Our brand colour has to show on top of a black plastic servo used in mud and water. The place for it is a flat raised pad. Measured from the output axis, the pad runs from a round boss of radius 8 mm, which stands 0.8 mm above it, to a round end of radius 6.8 mm centred 21.15 mm away. Straight tangents join the two, and the pad's upper edge is rounded by 0.2 mm.

The label must stay clear of that rounded edge and of the boss, and must not lift when a wet thumb rubs across it. The cover can have a recess 0.2 mm deep that follows whatever outline you choose. Quantity: 50,000 a year.

A self-adhesive PET film stands water and rubbing, and a steel-rule die cuts it in one stroke. I make it 0.2 mm thick, so it fills the recess and leaves no edge for a thumb to catch.

The outline follows the pad 1.3 mm inside its edge, well clear of the 0.2 mm rounding. Toward the boss it ends in a hollow arc of 9 mm radius, which stays 3.65 mm from the boss on the centreline. That leaves 15 mm of label along the middle. The arc would meet the sides in two sharp points, the first places to peel, so both are rounded to 0.9 mm. The recess should be 0.15 mm larger all round for placing by hand.

The part in FreeCAD (millimetres):

```python
"""Label.

The origin is the middle of the case, on the label's underside; the output axis stands at x = -10.25.
"""

import math
import FreeCAD as App
import Part
from FreeCAD import Vector

CASE_L = 40.5
OUTPUT_X = -CASE_L / 2 + 10
PAD_END_X = 10.9
PAD_END_R = 6.8
BOSS_D = 16
LABEL_T, LABEL_INSET, LABEL_ARC_X, LABEL_ARC_R, LABEL_CORNER = 0.2, 1.3, -7.6, 9, 0.9


def polar(radius, degrees):
    return radius * math.cos(math.radians(degrees)), radius * math.sin(math.radians(degrees))


def pad_outline(inset=0):
    """The raised pad of the top cover: the boss and a smaller round end, joined by tangents."""
    big, small = BOSS_D / 2 - inset, PAD_END_R - inset
    lean = math.degrees(math.acos((big - small) / (PAD_END_X - OUTPUT_X)))
    (x0, y0), (x1, y1) = polar(big, lean), polar(small, lean)
    boss_top, boss_bottom = Vector(OUTPUT_X + x0, y0, 0), Vector(OUTPUT_X + x0, -y0, 0)
    end_top, end_bottom = Vector(PAD_END_X + x1, y1, 0), Vector(PAD_END_X + x1, -y1, 0)
    return Part.Face(Part.Wire([
        Part.Arc(boss_top, Vector(OUTPUT_X - big, 0, 0), boss_bottom).toShape(),
        Part.LineSegment(boss_bottom, end_bottom).toShape(),
        Part.Arc(end_bottom, Vector(PAD_END_X + small, 0, 0), end_top).toShape(),
        Part.LineSegment(end_top, boss_top).toShape(),
    ]))


def boss_clearance():
    """Everything left of the label's hollow end."""
    low, high = Vector(LABEL_ARC_X, -LABEL_ARC_R, 0), Vector(LABEL_ARC_X, LABEL_ARC_R, 0)
    arc = Part.Arc(low, Vector(LABEL_ARC_X + LABEL_ARC_R, 0, 0), high).toShape()
    sides = Part.makePolygon([
        high,
        Vector(-CASE_L, LABEL_ARC_R, 0),
        Vector(-CASE_L, -LABEL_ARC_R, 0),
        low,
    ])
    return Part.Face(Part.Wire([arc] + sides.Edges))


up = Vector(0, 0, LABEL_T)
label = pad_outline(LABEL_INSET).extrude(up).cut(boss_clearance().extrude(up))

# the two upright edges at the hollow end
corners = [e for e in label.Edges if e.BoundBox.XMax < 0]
label = label.makeFillet(LABEL_CORNER, corners)

result = label
Part.show(result)
```
